This is the shaft of a servo motor: it carries 7.2 Nm peaks, 400 N across the middle of its output end and 150 N inward at 2,100 rpm. Distances run from the mounting plane. Ahead of it is a plain end, 19 k6 by 40 mm with an M6 centre thread, and hubs seat on a 25 mm shoulder in the plane. Behind it come a 25 mm bore bearing from 5 to 17 mm; a rotor core with a 22.1 mm bore and a 4 mm key tab from 23.5 to 76 mm, between two 3 mm rings of 22 mm bore; a 15 mm bore bearing from 90 to 101 mm, held by a circlip; and an encoder hub of 6 mm bore that seats at 103.5 mm and is clamped by an M3 screw. The encoder's gap depends on the shoulders. Annual quantity: 8,000.

Bending at the 18.6 mm relief beside the mounting plane is 400 × 20/632 = 13 MPa, so plain C45 is ample and no heat treatment is needed. Accuracy is the real demand. The shaft is turned from both ends, and its five seats are ground between the same two 60° centres, which also lead into the M6 and M3 threads. Reliefs 0.2 mm deep let the wheel run out at the shoulders.

- **Collar.** A 29 mm collar separates the front bearing from the rotor and stops both.
- **Core seat.** At 22.06 mm it slides into the laminations for gluing and presses into the two rings. A 4 mm keyway, 1.5 mm deep, sets the core's angle.
- **Rear.** A 19 mm neck forms the bearing's shoulder and takes the inward push. That shoulder and the encoder's are each held to 0.05 mm, so the gap needs no setting.
- **Stub.** It is 4.5 mm long, and the M3 clamps the hub against its shoulder.

The part in CadQuery (millimetres):

```python
"""Shaft."""

import math
import cadquery as cq

FLANGE_T = 8
HOUSING_L = 82
LEAD_IN = 0.5
FRONT_BEARING, REAR_BEARING = (25, 47, 12, 32), (15, 35, 11, 21.4)
BEARING_PRESS = 0.01
FRONT_WALL_Z = -3
WAVE_H = 2
BOSS_Z = -14.5
SMALL_THREAD_L = 8.5
LAMINATION_T, LAYERS = 0.35, 150
STACK_L = LAMINATION_T * LAYERS
STACK_Z = -23.5  # front face of the rotor core
CORE_SEAT_D = 22
RING_PRESS = 0.06
KEY_W = 4
KEY_DEPTH = 1.5
BALANCE_T = 3
SHAFT_D, SHAFT_FIT, SHAFT_L, CENTRE_THREAD, CENTRE_THREAD_L = 19, 0.01, 40, 6, 16
COLLAR_D, NECK_D, CENTRE_MOUTH = 29, 19, 1.3
RELIEF_W, NARROW_RELIEF_W, RELIEF_DEPTH = 2, 0.9, 0.2
CIRCLIP_GROOVE_D, CIRCLIP_GROOVE_W, CIRCLIP_T, CIRCLIP_PLAY = 14.3, 1.1, 1, 0.04  # DIN 471 15 x 1
STUB_D, STUB_L, STUB_PLAY = 6, 4.5, 0.01
ENCODER_PILOT = 1


def slope(angle):
    return math.tan(math.radians(angle))


HOUSING_Z = -FLANGE_T - HOUSING_L
FRONT_BEARING_Z = FRONT_WALL_Z - WAVE_H - FRONT_BEARING[2]
REAR_BEARING_Z = HOUSING_Z - REAR_BEARING[2]
STACK_END = STACK_Z - STACK_L
COLLAR_Z = STACK_Z + BALANCE_T
CORE_SEAT_Z = STACK_END - BALANCE_T - 2 * LEAD_IN
ENCODER_Z = HOUSING_Z + BOSS_Z + ENCODER_PILOT
SHAFT_TAIL = ENCODER_Z - STUB_L


def turned(points):
    """A half section through points (radius, z), revolved about Z."""
    return cq.Workplane("XZ").polyline(points).close().revolve(360, (0, 0, 0), (0, 1, 0))


def blind_hole(thread, pitch, depth):
    """A tapped hole down from the origin: the 60 degree centre, the thread, the drill's run-out and its point."""
    drill, bottom = (thread - pitch) / 2, -depth - 2 * pitch
    mouth = CENTRE_MOUTH * thread / 2
    return turned([(0, 0), (mouth, 0), (thread / 2, -(mouth - thread / 2) / slope(30)), (thread / 2, -depth),
                   (drill, -depth), (drill, bottom), (0, bottom - drill * slope(31))])


def shaft_contour(stock=0):
    """The shaft's outside from the front end to the rear, as (radius, z); stock is left on the ground seats."""
    end, front, rear = (SHAFT_D + SHAFT_FIT) / 2 + stock, (FRONT_BEARING[0] + BEARING_PRESS) / 2 + stock, (REAR_BEARING[0] + BEARING_PRESS) / 2 + stock
    core, stub = (CORE_SEAT_D + RING_PRESS) / 2 + stock, (STUB_D - STUB_PLAY) / 2 + stock
    return [(end - 2 * LEAD_IN - stock, SHAFT_L), (end, SHAFT_L - 2 * LEAD_IN - stock), (end, 0), (front - 0.3 - stock, 0), (front, -LEAD_IN * (1 + stock / 0.3)),
            (front, FRONT_BEARING_Z), (COLLAR_D / 2, FRONT_BEARING_Z), (COLLAR_D / 2, COLLAR_Z), (core, COLLAR_Z),
            (core, CORE_SEAT_Z + 2 * LEAD_IN), (core - LEAD_IN - stock, CORE_SEAT_Z), (NECK_D / 2, CORE_SEAT_Z), (NECK_D / 2, HOUSING_Z), (rear, HOUSING_Z),
            (rear, ENCODER_Z + LEAD_IN + stock), (rear - LEAD_IN - stock, ENCODER_Z), (stub, ENCODER_Z), (stub, SHAFT_TAIL + 0.3 + stock), (stub - 0.3 - stock, SHAFT_TAIL)]


SHAFT_GROOVES = [(SHAFT_D - 2 * RELIEF_DEPTH, RELIEF_W, RELIEF_W), (FRONT_BEARING[0] - 2 * RELIEF_DEPTH, FRONT_BEARING_Z + RELIEF_W, RELIEF_W),
                 (CORE_SEAT_D - 2 * RELIEF_DEPTH, COLLAR_Z, NARROW_RELIEF_W), (REAR_BEARING[0] - 2 * RELIEF_DEPTH, HOUSING_Z, RELIEF_W),
                 (CIRCLIP_GROOVE_D, REAR_BEARING_Z + CIRCLIP_GROOVE_W - CIRCLIP_T - CIRCLIP_PLAY, CIRCLIP_GROOVE_W), (STUB_D - 2 * RELIEF_DEPTH, ENCODER_Z, NARROW_RELIEF_W)]

shaft = turned([(0, SHAFT_L), *shaft_contour(), (0, SHAFT_TAIL)])
for root, z, width in SHAFT_GROOVES:
    shaft = shaft.cut(turned([(root / 2, z), (COLLAR_D, z), (COLLAR_D, z - width), (root / 2, z - width)]))

keyway = (
    cq.Workplane("YZ", origin=(CORE_SEAT_D / 2 - KEY_DEPTH, 0, (STACK_Z + CORE_SEAT_Z) / 2))
    .slot2D(STACK_Z - CORE_SEAT_Z + KEY_W, KEY_W, 90)
    .extrude(2 * KEY_DEPTH)
)
shaft = shaft.cut(keyway)

# Both ends are tapped, behind a 60 degree centre
shaft = shaft.cut(blind_hole(CENTRE_THREAD, 1, CENTRE_THREAD_L).translate((0, 0, SHAFT_L)))
shaft = shaft.cut(blind_hole(3, 0.5, SMALL_THREAD_L).rotate((0, 0, 0), (1, 0, 0), 180).translate((0, 0, SHAFT_TAIL)))

result = shaft
```
